- Job: feeds liquid from one pipe to the two pumping chambers of a diaphragm pump, and is the base the pump stands on.
- Datum: the floor under the pump's centre; x along the pump, z up.
- Two chamber covers rest on it at z = 78.5, x = ±135.9. Each has a 28 mm opening sealed by a flat rubber ring of 60 mm outside diameter, and a metal contact area 67 × 105 mm.
- Two M8 bolts per cover, at y = ±46, come from above and reach 25.9 mm below that face; their nuts are 6.8 high.
- Supply pipe: G1 female, ISO 228, facing -x, its mouth within 220 mm of centre.
- Floor: four M10 bolts at x = ±116, y = ±68.
- Loads: 7 bar inside, about 2 kN lifting each joint, an 11 kg pump on top.
- Liquids: oil, sludge, dirty water with 4 mm grains.
- 5,000 a year.

One casting does both jobs: a pipe along x, 49 mm above the floor, with feet under it. It is A356, gravity die cast on a sand core, since the bore runs 350 mm without draft and would grip a metal slide. The core is held at three mouths: the port and the two flanges.

The pipe is 29 mm inside with 4 mm walls, so 7 bar gives only 0.7 × 14.5 / 4 = 2.5 MPa. The branches are 28 mm, to match the openings above. The diamond flanges have ears 16 mm thick at the bolts as cast, with 17 mm seats for the nuts cut flat down to 15 mm. The cut needs that extra 1 mm: past the bolt the ear's back falls away at 1.5°, 0.2 mm by the seat's edge, so on an ear cast 15 mm thick only the inner half of each seat would be flat, and the nut would bear on one side and bend its bolt.

The port boss is 45 mm across, which leaves 5.9 mm outside the G1 thread, tapped 25 mm deep.

Each foot is a gusseted channel, hollowed from below to avoid a thick lump. Its 12 mm slots open outwards, so the two die halves form them as they draw apart. A 4 mm keel ties the feet together.

The model, in CadQuery:

```python
"""Inlet manifold; z from the pipe's axis, which lies 49 mm above the floor."""

from math import radians, sqrt, tan
import cadquery as cq

AXIS_Z = 220
INLET_Z = 49
DRAFT = 1.5
SLOPE = tan(radians(DRAFT))
G1 = (33.25, 2.309)
GASKET_FIT = 0.9
BLOCK_END = 53
BOLT_HOLE = 9
WALL = 4.5
AIR_COVER_H = 41.5
DUCT_OFF = 38
RUBBER_FIT = 2.5
AIR_X = BLOCK_END + GASKET_FIT
RUBBER_X = AIR_X + AIR_COVER_H
FLUID_X = RUBBER_X + RUBBER_FIT
DUCT_X = FLUID_X + DUCT_OFF
BOTTOM_FACE = -140
GAP = 1.5
DIAMOND_R = 37.5
EAR_R = 10.5
EAR_Y = 46
EAR_T = 15
TUBE_R, BORE_R, PORT_X, BOSS_R, BOSS_L, PORT_DEPTH, PORT_LEAD = 18.5, 14.5, -203, 22.5, 36, 25, 1
FOOT_X, FOOT_W, FOOT_Y, FOOT_H, SLOT_W, SLOT_Y, GUSSET_T, CHANNEL_H = 116, 32, 89, 19, 12, 68, 3.5, 8
INLET_FACE = AXIS_Z + BOTTOM_FACE - GAP - INLET_Z
DUCTS = [(-DUCT_X, 0), (DUCT_X, 0)]
EARS = [(x, y) for x in (-DUCT_X, DUCT_X) for y in (-EAR_Y, EAR_Y)]
SPOT_D = 17


def outline(*corners):
    """A polygon; a third number rounds that corner."""
    points = [c[:2] for c in corners]
    s = cq.Sketch().polygon(points + points[:1])
    for c in corners:
        if len(c) == 3:
            s = s.reset().vertices(cq.selectors.NearestToPointSelector(c[:2])).fillet(c[2])
    return s.reset()


def turned(*corners):
    """A round body about the x axis, from corners (along, radius)."""
    return cq.Workplane("XY").placeSketch(outline(*corners)).revolve(360, (0, 0, 0), (1, 0, 0))


def lofted(*sections):
    """A body with straight flanks through the sections."""
    return cq.Workplane(obj=cq.Solid.makeLoft(list(sections), True))


def diamond():
    """The outline of a two-bolt manifold flange."""
    s = (DIAMOND_R - EAR_R) / EAR_Y
    c = sqrt(1 - s * s)
    small, large = EAR_R, DIAMOND_R
    return (
        cq.Workplane("XY")
        .moveTo(large * c, large * s)
        .lineTo(small * c, EAR_Y + small * s)
        .threePointArc((0, EAR_Y + small), (-small * c, EAR_Y + small * s))
        .lineTo(-large * c, large * s)
        .threePointArc((-large, 0), (-large * c, -large * s))
        .lineTo(-small * c, -EAR_Y - small * s)
        .threePointArc((0, -EAR_Y - small), (small * c, -EAR_Y - small * s))
        .lineTo(large * c, -large * s)
        .threePointArc((large, 0), (large * c, large * s))
        .close()
    )


def flange(thickness):
    """A flange on z = 0; its back falls away from the middle both ways along y, as draft."""
    reach = EAR_Y + EAR_R + 1
    top = thickness + EAR_Y * SLOPE
    roof = (
        cq.Workplane("YZ", origin=(-reach, 0, 0))
        .polyline([(-reach, 0), (reach, 0), (reach, top - reach * SLOPE), (0, top), (-reach, top - reach * SLOPE)])
        .close()
        .extrude(2 * reach)
    )
    return (
        diamond()
        .extrude(top + 1)
        .intersect(roof)
        .edges()
        .filter(lambda e: e.BoundingBox().zmin > 1 and abs(e.Center().y) > 1)
        .fillet(1.5)
    )


def tube():
    """A manifold's pipe along x, with its port boss and its round, closed end."""
    return turned((PORT_X, 0), (PORT_X, BOSS_R, 2), (PORT_X + BOSS_L, BOSS_R, 2), (PORT_X + BOSS_L + 1.5, TUBE_R, 2),
                  (DUCT_X + TUBE_R, TUBE_R, TUBE_R - 0.5), (DUCT_X + TUBE_R, 0))


def tube_bore():
    return turned((PORT_X - 1, 0), (PORT_X - 1, BORE_R), (DUCT_X + BORE_R, BORE_R, BORE_R - 0.5), (DUCT_X + BORE_R, 0))


def port_thread():
    """G1 port, ISO 228, with a countersink and the tap drill's run-out."""
    core = (G1[0] - G1[1]) / 2
    return turned((PORT_X, 0), (PORT_X, G1[0] / 2 + PORT_LEAD), (PORT_X + PORT_LEAD, G1[0] / 2), (PORT_X + PORT_DEPTH, G1[0] / 2),
                  (PORT_X + PORT_DEPTH, core), (PORT_X + PORT_DEPTH + 5, core), (PORT_X + PORT_DEPTH + 5, 0))


def foot():
    """A gusseted channel with a slot at each tip, drafted both ways along y."""
    floor, lean = -INLET_Z, FOOT_Y * SLOPE / 2

    def across(y, w, z0, z1):
        return cq.Wire.makePolygon([cq.Vector(x, -y, z) for x, z in ((-w, z0), (w, z0), (w, z1), (-w, z1))], close=True)

    side = outline((0, floor), (0, 3), (-16, 3), (-49, floor + FOOT_H + 0.6, 4), (-FOOT_Y, floor + FOOT_H - 0.2, 1), (-FOOT_Y, floor))
    inner = FOOT_W / 2 - GUSSET_T
    tip, root = SLOT_W / 2 + 0.3, SLOT_W / 2 - 0.3
    slot = outline((-tip, -FOOT_Y - 1), (tip, -FOOT_Y - 1), (root, -SLOT_Y + SLOT_W / 2, root - 0.3), (-root, -SLOT_Y + SLOT_W / 2, root - 0.3))
    # ejector marks
    marks = (
        cq.Workplane("XZ", origin=(0, -FOOT_Y, 0))
        .pushPoints([(-11.2, floor + 14), (11.2, floor + 14)])
        .circle(3)
        .extrude(-0.5)
    )
    return (
        cq.Workplane("YZ", origin=(-FOOT_W, 0, 0))
        .placeSketch(side)
        .extrude(2 * FOOT_W)
        .intersect(lofted(across(0, FOOT_W / 2 + lean, floor, 4), across(FOOT_Y, FOOT_W / 2, floor, 4)))
        .cut(lofted(across(2, inner - 0.3, floor + FOOT_H + 1.8, 5), across(54, inner + 0.6, floor + FOOT_H + 0.6, 5)))
        .cut(lofted(across(0, 7.5, floor - 1, floor + CHANNEL_H), across(FOOT_Y, 7.5 + lean, floor - 1, floor + CHANNEL_H + lean)))
        .cut(cq.Workplane("XY", origin=(0, 0, floor)).placeSketch(slot).extrude(FOOT_H + 2))
        .cut(marks)
        .mirror("XZ", union=True)
    )


def foot_hollows():
    """They core out both feet from below.."""
    openings = (
        cq.Sketch()
        .rarray(2 * FOOT_X, 1, 2, 1)
        .rect(FOOT_W - 12, 2 * SLOT_Y - 26)
        .reset()
        .vertices()
        .fillet(2)
        .reset()
    )
    return cq.Workplane("XY", origin=(0, 0, FOOT_H - WALL - INLET_Z)).placeSketch(openings).extrude(-75, taper=-2)


def inlet_body():
    body = tube().union(cq.Workplane("XY").pushPoints(DUCTS).circle(TUBE_R - 0.5).extrude(INLET_FACE - 1))
    top = flange(EAR_T + 1).rotate((0, 0, 0), (1, 0, 0), 180)  # 1 mm to cut away at the nuts' seats
    for x, y in DUCTS:
        body = body.union(top.translate((x, y, INLET_FACE)))
    # flat seats for the nuts, cut down to EAR_T
    body = body.cut(cq.Workplane("XY", origin=(0, 0, INLET_FACE - EAR_T)).pushPoints(EARS).circle(SPOT_D / 2).extrude(-3))
    support = foot()
    for x in (-FOOT_X, FOOT_X):
        body = body.union(support.translate((x, 0, 0)))
    body = body.cut(foot_hollows())
    # keel between the feet
    reach = FOOT_X - FOOT_W / 2 + 1
    keel = (
        cq.Workplane("YZ", origin=(-reach, 0, 0))
        .placeSketch(outline((-2, -10), (2, -10), (2, 12 - INLET_Z, 1.5), (-2, 12 - INLET_Z, 1.5)))
        .extrude(2 * reach)
    )
    # the keel's two long seams with the tube
    return (
        body.union(keel)
        .edges(cq.selectors.BoxSelector((-2, -3, -TUBE_R - 1), (2, 3, -TUBE_R + 1)))
        .fillet(1.5)
    )


def inlet_passage():
    return tube_bore().union(cq.Workplane("XY").pushPoints(DUCTS).circle(BORE_R - 0.5).extrude(INLET_FACE + 1))


def make_inlet_manifold():
    bolt_holes = cq.Workplane("XY", origin=(0, 0, INLET_FACE - EAR_T)).pushPoints(EARS).circle(BOLT_HOLE / 2).extrude(EAR_T)
    return inlet_body().cut(inlet_passage()).cut(port_thread()).cut(bolt_holes)


result = make_inlet_manifold()
```
